- Joins a robot's forearm to the reducer that rolls it, and holds the two apart so that cables can wind round between them.
- Datum: the reducer's output face. It is 48 mm across, stands 3 mm above a 62 mm body, and has six M5 threads on a 27 mm circle and a 4 mm dowel hole 19.5 mm off centre, midway between two of the threads.
- The forearm's seat lies 28 mm further on, in a recess 48.04 mm across and 2 deep. It has clearance holes on the same circle and a dowel hole at the same angle and radius.
- The cables come in to a diameter of 64 mm.
- Peak torque 35.6 N m; bending about 15 N m.
- 60 a year.

This is a round spacer that has to centre, clock and clamp, so I turn it from 6061-T6 bar and anodise it.

The body is 60 mm across, which keeps 2 mm clear of the cables. At the reducer a recess 48.04 mm wide and 2 deep fits over the output. The rim round it stops 1 mm short of the fixed body. At the other end a 48 mm spigot, 2.5 long, enters the forearm's 2 mm recess. The extra 0.5 mm makes the end face bear, not the shoulder.

Six 5.5 mm holes run right through, so one set of long M5 screws clamps forearm and hub to the reducer together. The screws are stainless, and in the usual class A2-70 each can be tightened to about 4.5 kN. Friction then carries 6 x 4,500 x 0.15 x 0.0135 = 55 N m, 1.5 times the peak torque. A reamed 4 mm hole in each end, both 19.5 mm off centre, takes a dowel that sets the angle. A 17 mm bore goes through the middle.

The model, in OpenSCAD:

```openscad
// Roll hub.

$fn = 96;

LEAD_IN = 0.5;  // chamfer on seats and pilots
PLAY = 0.04;
CLEAR = 5.5;  // M5
GEAR_HUB = 48;
OUTPUT_CIRCLE = 27;
OUTPUT_COUNT = 6;
// the dowel that clocks a link: it is pressed so deep into the link, and slides into the output ring
PIN_D = 4;
PIN_LENGTH = 10;
PIN_SEAT = 5;
PILOT_DEPTH = 2;
PIN_END_ROOM = 0.5;
// a hub between reducer 4 and the forearm leaves the looms room to roll
GEAR4_X = 125;
HUB4_X = 153;
ROLL_HUB_D = 60;
BORE_D = 17;

ROLL_HUB_L = HUB4_X - GEAR4_X;
ROLL_PIN_SEAT = PIN_LENGTH - PIN_SEAT + PIN_END_ROOM;  // the hub's second dowel, which clocks the forearm
PIN_Y = GEAR_HUB / 2 - PIN_D - 0.5;
eps = 0.01;

// A dowel hole that goes up from z = 0: the reamed seat, then the end of the drill.
module ream(d, depth) {
    r = d / 2;
    core = r - 0.1;
    end = depth + 0.6;
    rotate_extrude()
        polygon([[0, -eps], [r, -eps], [r, depth], [core, depth], [core, end], [0, end + 0.6 * core]]);
}

module turned() {
    r = ROLL_HUB_D / 2;
    pilot = GEAR_HUB / 2;
    recess = (GEAR_HUB + PLAY) / 2;
    bore = BORE_D / 2;
    low = -PILOT_DEPTH;
    shoulder = ROLL_HUB_L - PILOT_DEPTH - 0.5;
    rotate_extrude()
        polygon([
            // outside
            [r - LEAD_IN, low], [r, low + LEAD_IN],
            [r, shoulder - LEAD_IN], [r - LEAD_IN, shoulder],
            [pilot, shoulder],
            [pilot, ROLL_HUB_L - LEAD_IN], [pilot - LEAD_IN, ROLL_HUB_L],
            // inside
            [bore + LEAD_IN, ROLL_HUB_L], [bore, ROLL_HUB_L - LEAD_IN],
            [bore, LEAD_IN], [bore + LEAD_IN, 0],
            [recess, 0],
            [recess, low + LEAD_IN], [recess + LEAD_IN, low]
        ]);
}

module roll_hub() {
    difference() {
        turned();

        // output bolts
        for (k = [0 : OUTPUT_COUNT - 1])
            rotate([0, 0, 360 * k / OUTPUT_COUNT])
                translate([OUTPUT_CIRCLE / 2, 0, -eps])
                    cylinder(d = CLEAR, h = ROLL_HUB_L + 2 * eps);

        // dowels
        translate([0, PIN_Y, 0])
            ream(PIN_D, PIN_SEAT);
        translate([0, PIN_Y, ROLL_HUB_L])
            rotate([180, 0, 0])
                ream(PIN_D, ROLL_PIN_SEAT);
    }
}

roll_hub();
```
